Two side frames of a walking toy hang from its deck by their upper edges. Your part ties their lower edges together, so that they neither spread nor close when a child squeezes them. About 10 N of the squeeze arrives here.

Measure from the toy's middle plane (y) and its cross shaft (x, z). Each frame is two 3 mm plates, with outer faces at y 27.7 and 39.3 and a 5.6 mm gap between the plates. At x ±8.4, z −13.4, every plate has a 3.3 mm round seat, open downward through a slot. In the outermost 1.2 mm of each plate's outer face, the slot narrows to 2.5 mm.

The part goes in from below by hand, without tools, and must come off again for service. A gearbox above it reaches down to z −11.3. We need 100,000 a year.

The load runs across the toy, between four seats. Two triangles, tip to tip, join them with little material: diagonals 2.6 mm square and a 3 mm cross bar at each frame. Each diagonal takes about 5 N and buckles near 25. The top face is at z −12.1, 0.8 mm below the gearbox.

Four 3.1 mm prongs reach through the frames. At the inner plates they have flats 2.3 mm apart, which pass the 2.5 mm mouths freely. At the outer plates the full prong must squeeze through, so its end is slit 1 mm wide and closes by 0.6. That is the snap, at about 1.2 % strain, and it lets go by hand.

The cross bar outside the inner plate and two 3.8 mm rings between the plates hold the frame in both directions, with 0.2 mm of play.

It is moulded in ABS, which is tough enough for the snap, and the mould parts in the middle plane.

CAD program (FreeCAD, mm):

```python
"""Brace. Two triangles, tip to tip. Four prongs pass the inner plates' lips by their flats, and their slit ends snap into the outer plates.

z = 0 is the brace's middle plane, 13.4 mm below the cross shaft; x and y are the toy's."""

import FreeCAD as App
import Part
from FreeCAD import Vector

PLAY = 0.2  # of the brace in the frames' plates, across and along
FRAME_Y = 33.5
PLATE_IN, PLATE_T = 2.8, 3
PLATE_OUT = PLATE_IN + PLATE_T
EDGE_R = 0.3
BRACE_X = 8.4
PRONG_D = 3.1
NOTCH_MOUTH = 2.5
BAR_W, BAR_T, RING_D, RING_L = 3, 2.6, 3.8, 1
BRACE_Y = FRAME_Y - PLATE_OUT - PLAY - BAR_W / 2
LIP_T, PRONG_SLIT = 1.2, 1  # the notch's lips, and the slit that lets a prong pass them


def block(x, y, width, length, height, r=0):
    """A block centred on (x, y, 0), with its upright edges rounded to r."""
    box = Part.makeBox(width, length, height, Vector(x - width / 2, y - length / 2, -height / 2))
    if r:
        upright = [e for e in box.Edges if abs(e.CenterOfMass.z) < height / 4]
        box = box.makeFillet(r, upright)
    return box


def slot(start, end, width, height):
    """A round-ended bar from start to end, centred on z = 0."""
    along = (end - start).normalize() * (width / 2)
    side = Vector(-along.y, along.x, 0)
    outline = [
        Part.LineSegment(start - side, end - side),
        Part.Arc(end - side, end + along, end + side),
        Part.LineSegment(end + side, start + side),
        Part.Arc(start + side, start - along, start - side),
    ]
    face = Part.Face(Part.Wire([curve.toShape() for curve in outline]))
    face.translate(Vector(0, 0, -height / 2))
    return face.extrude(Vector(0, 0, height))


bars = []
for x in (-1, 1):
    for y in (-1, 1):
        start = Vector(x * BAR_W / 3, y * 2 * BAR_W / 3, 0)
        end = Vector(x * BRACE_X, y * (BRACE_Y - BAR_W / 6), 0)
        bars.append(slot(start, end, BAR_T, BAR_T))
for y in (BRACE_Y, -BRACE_Y):
    bars.append(block(0, y, 2 * BRACE_X + BAR_W + 1, BAR_W, BAR_T, 0.6))
middle = block(0, 0, 2 * BAR_W, 1.2 * BAR_W, BAR_T, 0.6)
brace = middle.multiFuse(bars).removeSplitter()
brace = brace.makeFillet(EDGE_R, [e for e in brace.Edges if abs(e.CenterOfMass.z) > BAR_T / 4])

prongs, cuts = [], []
lead = 0.5
prong_end = FRAME_Y + PLATE_OUT
for x in (-BRACE_X, BRACE_X):
    for way in (-1, 1):
        out = Vector(0, way, 0)
        prongs.append(Part.makeCylinder(PRONG_D / 2, prong_end - lead - BRACE_Y, Vector(x, way * BRACE_Y, 0), out))
        prongs.append(Part.makeCone(PRONG_D / 2, PRONG_D / 2 - lead, lead, Vector(x, way * (prong_end - lead), 0), out))
        for ring in (PLAY - PLATE_IN, PLATE_IN - PLAY - RING_L):
            prongs.append(Part.makeCylinder(RING_D / 2, RING_L, Vector(x, way * (FRAME_Y + ring), 0), out))

        slit_y = FRAME_Y + PLAY - PLATE_IN + RING_L + PLATE_OUT
        cuts.append(block(x, way * slit_y, PRONG_SLIT, 2 * PLATE_OUT, 2 * RING_D, 0.4))
        flat_l = LIP_T + 3 * PLAY
        flat_y = BRACE_Y + BAR_W / 2 + flat_l / 2
        for side in (-1, 1):
            flat_x = x + side * (NOTCH_MOUTH - PLAY + 1) / 2
            cuts.append(block(flat_x, way * flat_y, 1, flat_l, 2 * RING_D))

brace = brace.multiFuse(prongs).removeSplitter()
result = brace.cut(cuts).removeSplitter()
Part.show(result)
```
